Base plate of an X-ray measuring head; everything in the head stands on it. Datum: centre of its underside.

- Mount below: M8 screws at (±102, ±60), coming up 10 mm; 6 mm locating pins at (±102, 0), a round one at x -102 and a diamond pin at x 102.
- Four posts on top, 16 mm across, at (±175, ±139), M6 threaded.
- X-ray tube, 1.9 kg: M5 at (-140 ±37, ±40). Its supply, 1.6 kg: M5 at (0 and 110, -83 and 43).
- A steel shield, 2 mm thick, stands on the plate with outer faces at x -198 and 200, y ±130. Its lower edge lies 2 mm below the plate's upper face, and the joint must be tight to air and rays.
- Cover around the plate: 406 x 296 mm inside, M4 screws at x ±63 and ±190 through its long walls, 5 mm above datum.
- Cable grommet for a 20 mm hole at (180, 104); an M6 earth screw at (160, 10).

The complete head weighs up to 25 kg and may hang upside down. 40 a year.

Two joints set the thickness: M8 threads that carry a hanging 25 kg head, and M4 threads in the plate's edge. At 10 mm the M8 screws get eight turns, and the M4 holes keep 3 mm of metal above and below. The plate is milled from 6061-T6, which takes these threads without inserts.

The outline is 405.6 x 295.6 mm, so the cover slides over it with 0.2 mm at each side.

The shield stands in a milled groove 3 mm wide and 3.4 deep. Its edge enters by 2 mm, which leaves 1.4 mm for a 2 mm foam strip and squeezes it by 30 per cent. A ray would have to turn round the sheet's edge to get out. Both edges of the groove have a 1 mm chamfer, so the long thin sheet finds its way in.

The post screws are countersunk from below and leave the underside flat. Two reamed 6 mm holes fit the mount's pins.

The part in build123d (millimetres):

```python
"""Chassis. The brief's datum, the centre of the underside, lies at (0, 0, 100)."""

import math
from typing import NamedTuple
from build123d import *

Y = Vector(0, 1, 0)
Z = Vector(0, 0, 1)
BOTH = (-1, 1)
SUB = Mode.SUBTRACT
PITCH = {3: 0.5, 4: 0.7, 5: 0.8, 6: 1, 8: 1.25, 10: 1.5, 16: 2}
TAP_DRILL = {3: 2.5, 4: 3.3, 5: 4.2, 6: 5, 8: 6.8, 16: 14}
CLEARANCE = {3: 3.4, 4: 4.5, 5: 5.5, 6: 6.6, 8: 9}
COUNTERBORE = {4: 8, 5: 9.5, 6: 11, 8: 14}
SUNK_HEAD = 2.24
DRILL_POINT = 118
CAR_FACE = 70
DOWEL_D = 6
DOWEL_L = 20
SHANK_D = 8
SHANK_L = 10
SHANK_SUNK = 0.5
HEAD_L = 410
HEAD_W = 300
COVER_T = 2
INNER_W = HEAD_W - 2 * COVER_T - 0.4
MOUNT_H = 30
PLATE_T = 10
POST_X = 175
POST_Y = 139
CHASSIS_Z = CAR_FACE + MOUNT_H
FLOOR_Z = CHASSIS_Z + PLATE_T
BAND_FROM, BAND_TO, BAND_Y, BAND_T = -198, 200, 130, 2
GROOVE_W = 3
GROOVE_T = 3.4
GROOVE_LEAD = 1
PAN_SCREWS_X = (-190, -63, 63, 190)
ENTRY_X, ENTRY_D = 180, 20
BEAM_X = -140
TUBE_FOOT = 8
SUPPLY_AT, SUPPLY_SIZE = (55, -20), (150, 110, 60)  # high-voltage module
SMALL_CHAIN_Y = -104


class Drilling(NamedTuple):
    """A hole from its mouth; a thread has its major diameter."""

    at: Vector
    into: Vector
    d: float
    depth: float
    kind: str = "drill"
    blind: bool = False
    sink: float = 0
    counter: tuple = (0, 0)

    @property
    def drilled(self):
        """The depth of the full diameter that the drill leaves."""
        return self.depth + self.blind * {"tap": 3 * PITCH.get(self.d, 0), "ream": 1, "drill": 0}[self.kind]

    @property
    def drill(self):
        return {"tap": TAP_DRILL.get(self.d), "ream": self.d - (0.2 if self.d > 4 else 0.1), "drill": self.d}[self.kind]


def plain(points, into, d, depth, **more):
    return [Drilling(Vector(p), into, d, depth, **more) for p in points]


def clear(points, into, m, depth, sunk=False, counter=0):
    return plain(points, into, CLEARANCE[m], depth, sink=SUNK_HEAD * m * sunk, counter=(COUNTERBORE[m], counter) if counter else (0, 0))


def tapped(points, into, m, depth, blind=True):
    return plain(points, into, m, depth, kind="tap", blind=blind)


def pin_seats(reach, z, depth):
    """For a round dowel at -X, that deep, and a diamond pin at +X."""
    return [h for x, d, deep in ((-reach, DOWEL_D, depth), (reach, SHANK_D, SHANK_L + SHANK_SUNK)) for h in plain([(x, 0, z)], -Z, d, deep, kind="ream", blind=True)]


def facing(at, way, along=None):
    """The place at a point whose Z points that way."""
    return Plane(origin=at, x_dir=along, z_dir=way).location


def drill(holes):
    """Cuts the holes into the piece that is being built."""
    cutters = []
    for h in holes:
        r, low = h.d / 2, h.counter[1]
        mouth = [(h.sink / 2, 0), (r, h.sink / 2 - r)] if h.sink else [(h.counter[0] / 2, 0), (h.counter[0] / 2, low), (r, low)] if low else [(r, 0)]
        pilot = [(h.drill / 2, h.depth), (h.drill / 2, h.drilled)] if h.drilled > h.depth else []
        tip = h.drilled + h.blind * h.drill / 2 / math.tan(math.radians(DRILL_POINT / 2))
        side = Face(Wire.make_polygon([(u, 0, v) for u, v in [(0, 0), *mouth, (r, h.depth), *pilot, (0, tip)]]))
        cutters.append(Solid.revolve(side, 360, Axis.Z).moved(facing(h.at, h.into)))
    add(cutters, mode=SUB)


def grid(us, vs):
    return [(u, v) for u in us for v in vs]


def pair(size):
    return -size, size


HEAD_SCREWS = clear([(x, y, CAR_FACE) for x, y in grid(pair(102), pair(60))], Z, 8, MOUNT_H)
MOUNT_PINS = pin_seats(HEAD_SCREWS[-1].at.X, CHASSIS_Z, DOWEL_L - PLATE_T + 2)
CHASSIS_DOWELS = plain([h.at for h in MOUNT_PINS], Z, DOWEL_D, PLATE_T, kind="ream")
HEAD_EARTH = tapped([(160, 10, FLOOR_Z)], -Z, 6, PLATE_T, blind=False)
POSTS = grid(pair(POST_X), pair(POST_Y))
CHASSIS_POST_SCREWS = clear([(x, y, CHASSIS_Z) for x, y in POSTS], Z, 6, PLATE_T, sunk=True)
TUBE_SCREWS = clear([(BEAM_X + x, y, FLOOR_Z + TUBE_FOOT) for x, y in grid(pair(37), pair(40))], -Z, 5, TUBE_FOOT)
SUPPLY_SCREWS = clear([(SUPPLY_AT[0] + x, SUPPLY_AT[1] + y, FLOOR_Z + 3) for x, y in grid(pair(55), pair(SUPPLY_SIZE[1] / 2 + 8))], -Z, 5, 3)
CHASSIS_THREADS = tapped([(h.at.X, h.at.Y, FLOOR_Z) for h in TUBE_SCREWS + SUPPLY_SCREWS], -Z, 5, PLATE_T, blind=False) + tapped([(h.at.X, h.at.Y, FLOOR_Z) for h in HEAD_SCREWS], -Z, 8, PLATE_T, blind=False)
ENTRY = (ENTRY_X, -SMALL_CHAIN_Y)


def side_threads(points, depth):
    return [h for side in BOTH for h in tapped([(x, side * INNER_W / 2, z) for x, z in points], -side * Y, 4, depth)]


PAN_ROW = [(x, CHASSIS_Z + PLATE_T / 2) for x in PAN_SCREWS_X]
CHASSIS_EDGE = side_threads(PAN_ROW, 7)


def band_line(wider=0):
    """The band's middle line, or one that much outside it."""
    with BuildSketch() as ring:
        with Locations(((BAND_FROM + BAND_TO) / 2, 0)):
            RectangleRounded(BAND_TO - BAND_FROM - BAND_T + 2 * wider, 2 * BAND_Y - BAND_T + 2 * wider, 1.5 * BAND_T + wider)
    return ring.sketch


def band_groove(z):
    with BuildSketch(Plane.XY.offset(z)) as groove:
        add(band_line(GROOVE_W / 2))
        add(band_line(-GROOVE_W / 2), mode=SUB)
    return groove.sketch


def groove_mouth(plate, z):
    """Both edges of the band's groove."""
    middle = Plane.XY.offset(z) * band_line().wire()
    return plate.edges().filter_by(lambda e: abs(middle.distance_to(e @ 0.5) - GROOVE_W / 2) < 0.01)


def chassis_outline():
    with BuildSketch() as outline:
        RectangleRounded(HEAD_L - HEAD_W + INNER_W, INNER_W, 3)
        with Locations(ENTRY):
            Circle(ENTRY_D / 2, mode=SUB)
    return outline.sketch


with BuildPart() as chassis:
    extrude(Plane.XY.offset(CHASSIS_Z) * chassis_outline(), PLATE_T)
    extrude(band_groove(FLOOR_Z), -GROOVE_T, mode=SUB)
    chamfer(groove_mouth(chassis, FLOOR_Z), GROOVE_LEAD)
    drill(CHASSIS_POST_SCREWS + CHASSIS_THREADS + CHASSIS_DOWELS + HEAD_EARTH + CHASSIS_EDGE)

result = chassis.part
```
